We need 2 million vessels a year for a single-use laboratory centrifuge tube that holds 2 mL below its lid's plug and gathers 0.2 mL of powder clear of a pipette. It hangs from the top face of an 11.0 mm rotor hole with a 0.3 mm lead-in and 40 mm of depth, in racks of 13.5 mm pitch, and spinning pulls it down with up to 257 N at 40 °C, wet with acetonitrile. Measured down from the rim, on which the lid lands, the plug has a 9.44 ±0.07 mm lip at 2.0 to 2.2 mm, narrowing to 9.04 mm at 1.4 mm; it must snap in and seal against 1 bar. The lid's strap continues unbroken into this part at rim height, where its section is 3 mm wide and 0.38 mm thick, with its outer face 11.1 mm from the axis; volume must be readable in 0.5 mL steps.

Capacity and rotor hole leave little room for wall. I injection mould the vessel in medical polypropylene, which resists acetonitrile and can fold as a strap.

- **Barrel:** 10.8 mm under the collar, with a 0.8 mm wall at nose and shoulder and 0.69 mm at its thinnest. That ring has 22 mm², so 257 N gives 12 MPa, about half the yield at 40 °C.
- **Collar:** 13 mm across, to hang on the hole's face and still clear a neighbour by 0.5 mm when both are centred. Its 0.4 mm root radius lies in the lead-in. The strap reaches 11.1 mm from the axis, and a neighbour's collar begins at 7.0 mm, so the strap must point across the row. Where the rack has 13.5 mm pitch both ways, it would hit the next row too, so such a rack can't be filled: every other row must stay empty, which moves the next collar out to 20.5 mm.
- **Nose:** a blunt cone, then a slim one, stand the powder about 10 mm deep.
- **Seal:** a 9.20 mm band gives the lip 0.24 mm of interference, and 0.10 mm at worst with the band also held to ±0.07 mm. A bead of 9.04 mm above it makes the snap.
- **Strap:** 0.6 mm thick at the collar, thinning to 0.38 mm so that most of the bend stays away from the root. It is drawn folded shut, but must be moulded flat, in one piece with the open lid; its middle then lies 11.4 mm from the axis.
- **Marks:** four lines, 0.05 mm proud, leave the wall whole.

The part in CadQuery (millimetres):

```python
"""Tube. Heights are from the tip, with the rim at RIM_Z; depths are from the rim."""

import cadquery as cq
from math import cos, pi, radians, sin, tan

RIM_Z = 40.6
BARREL_R = 10.8 / 2  # standard 1.5 / 2 mL tube, for the 11.0 hole of a rotor
DRAFT = 0.25  # of the polished skin, nearly parallel so that the rotor's hole backs it down to the shoulder
WALL, BORE_DRAFT = 0.8, 0.5  # at nose and shoulder, where the spin presses hardest; 0.7 higher up
SHOULDER_Z, WAIST_Z, BLEND_R = 12, 7.5, 3
TIP_R, NOSE_ANGLE = 2.3, 12.5
COLLAR_R, COLLAR_H = 13 / 2, 1.7
SEAT_R = 0.4  # under the collar; it lies in the lead-in of the rotor's hole
EDGE_R, CORNER_R, EDGE_DRAFT = 0.2, 0.3, 2
MARKS_ML = (0.5, 1, 1.5, 2)
MARK_W, MARK_H = 0.2, 0.05
MARK_START, MARK_ARC = -80, 40
MOUTH_W, MOUTH_DEPTH, MOUTH_R = 0.5, 1.2, 1.5  # lead-in, rounded into the bead's crown
BEAD_DEPTH, BEAD_H, BEAD_RAMP = 1.6, 0.08, 0.2  # its 22 degree underside draws the lip home and holds it
BAND_DEPTH, BAND_RAMP = 2.8, 1.5  # the band thickens the neck to the full wall at the collar's root
STRAP_W, ROOT_T, HINGE_T = 3, 0.65, 0.38
LOOP_X, LOOP_H, BEND_R, BEND_ANGLE = 11.1, 1.25, 1, 80
SEAT_Z = RIM_Z - COLLAR_H
BAND_R = BARREL_R - WALL
ROOT_X = COLLAR_R - 2 * EDGE_R


def barrel_r(z):
    return BARREL_R - (SEAT_Z - z) * tan(radians(DRAFT))


def bore_r(z):
    return barrel_r(SHOULDER_Z) - WALL + (z - SHOULDER_Z) * tan(radians(BORE_DRAFT))


def vessel(inset, *neck):
    """Half section of tip, nose and shoulder, lying inset inside the skin, and on through the points of the neck."""
    angle = radians(NOSE_ANGLE)
    rise = inset * sin(angle)
    tip_r = TIP_R - inset
    tip_x, tip_z = tip_r * cos(angle), TIP_R - tip_r * sin(angle)
    waist_z = WAIST_Z + rise
    section = cq.Sketch().arc((0, TIP_R), tip_r, -90, 90 - NOSE_ANGLE)
    for point in (
        (tip_x + (waist_z - tip_z) * tan(angle), waist_z),
        (barrel_r(SHOULDER_Z) - inset, SHOULDER_Z + rise),
        *neck,
        (0, RIM_Z),
    ):
        section = section.segment(point)
    blends = cq.selectors.BoxSelector((0, WAIST_Z - WALL, -1), (BARREL_R, SHOULDER_Z + WALL, 1))
    return section.close().assemble().vertices(blends).fillet(BLEND_R).reset()


def room():
    """The inside of the tube: bore, seal band, bead and lead-in."""
    band_z, bead_z, crown_r = RIM_Z - BAND_DEPTH, RIM_Z - BEAD_DEPTH, BAND_R - BEAD_H
    lead_in = (crown_r, RIM_Z - MOUTH_DEPTH)
    section = (
        vessel(WALL, (bore_r(band_z - BAND_RAMP), band_z - BAND_RAMP), (BAND_R, band_z),
               (BAND_R, bead_z - BEAD_RAMP), (crown_r, bead_z), lead_in, (crown_r + MOUTH_W, RIM_Z))
        .vertices(cq.selectors.NearestToPointSelector((*lead_in, 0)))
        .fillet(MOUTH_R)
        .reset()
    )
    return cq.Workplane("XZ").placeSketch(section).revolve(360, (0, 0, 0), (0, 1, 0))


def filled(z):
    """The room inside the tube up to that height."""
    return room().intersect(cq.Workplane("XY").box(4 * BARREL_R, 4 * BARREL_R, z, centered=(True, True, False)))


def level(ml):
    """Height to which that volume fills the tube, by Newton's method."""
    z = RIM_Z / 2
    for _ in range(6):
        z += (1000 * ml - filled(z).val().Volume()) / (pi * bore_r(z) ** 2)
    return round(z, 1)


def folded_strap():
    """Side view of half the strap, from its root to the middle of the bend; the rim lies at 0."""
    center = cq.Vector(BEND_R - LOOP_X, 0, 0)
    outer = cq.Edge.makeCircle(BEND_R, center, angle1=180, angle2=180 + BEND_ANGLE)
    inner = cq.Edge.makeCircle(BEND_R - HINGE_T, center, angle1=180, angle2=180 + BEND_ANGLE)
    under = cq.Edge.makeTangentArc(outer.endPoint(), outer.tangentAt(1), cq.Vector(-ROOT_X, -LOOP_H, 0))
    over = cq.Edge.makeTangentArc(inner.endPoint(), inner.tangentAt(1), cq.Vector(-ROOT_X, ROOT_T - LOOP_H, 0))
    return (
        cq.Sketch()
        .edge(outer)
        .edge(under)
        .segment(under.endPoint(), over.endPoint())
        .edge(over)
        .edge(inner)
        .segment(inner.startPoint(), outer.startPoint())
        .assemble()
    )


marks = [(barrel_r(z), z) for z in map(level, MARKS_ML)]

# Collar, barrel and bore
collar = (
    cq.Workplane("XY", origin=(0, 0, SEAT_Z))
    .circle(COLLAR_R)
    .extrude(COLLAR_H, taper=EDGE_DRAFT)
    .edges("%CIRCLE")
    .fillet(EDGE_R)
)
barrel = (
    cq.Workplane("XZ")
    .placeSketch(vessel(0, (barrel_r(RIM_Z), RIM_Z)))
    .revolve(360, (0, 0, 0), (0, 1, 0))
)
seat_r = BARREL_R + EDGE_R
tube = (
    collar.union(barrel)
    .edges(cq.selectors.BoxSelector(
        (-seat_r, -seat_r, SEAT_Z - EDGE_R / 2), (seat_r, seat_r, SEAT_Z + EDGE_R / 2), boundingbox=True))
    .fillet(SEAT_R)
    .cut(room())
)

# Volume marks
ridges = cq.Sketch().push(marks).polygon(
    [(-MARK_H, -MARK_W), (MARK_H, 0), (-MARK_H, MARK_W), (-MARK_H, -MARK_W)]
)
tube = tube.union(
    cq.Workplane("XZ")
    .placeSketch(ridges)
    .revolve(MARK_ARC, (0, 0, 0), (0, 1, 0))
    .rotate((0, 0, 0), (0, 0, 1), MARK_START)
)

# Lower half of the strap
strap = (
    cq.Workplane("XZ", origin=(0, 0, RIM_Z))
    .placeSketch(folded_strap())
    .extrude(STRAP_W / 2, both=True)
)
# The corners where the strap meets the collar, but for the one on the loop's outside
strap_root = cq.selectors.BoxSelector(
    (-COLLAR_R, -STRAP_W, RIM_Z - LOOP_H + ROOT_T / 4), (-ROOT_X, STRAP_W, RIM_Z)
)
result = tube.union(strap).edges(strap_root).fillet(CORNER_R)
```
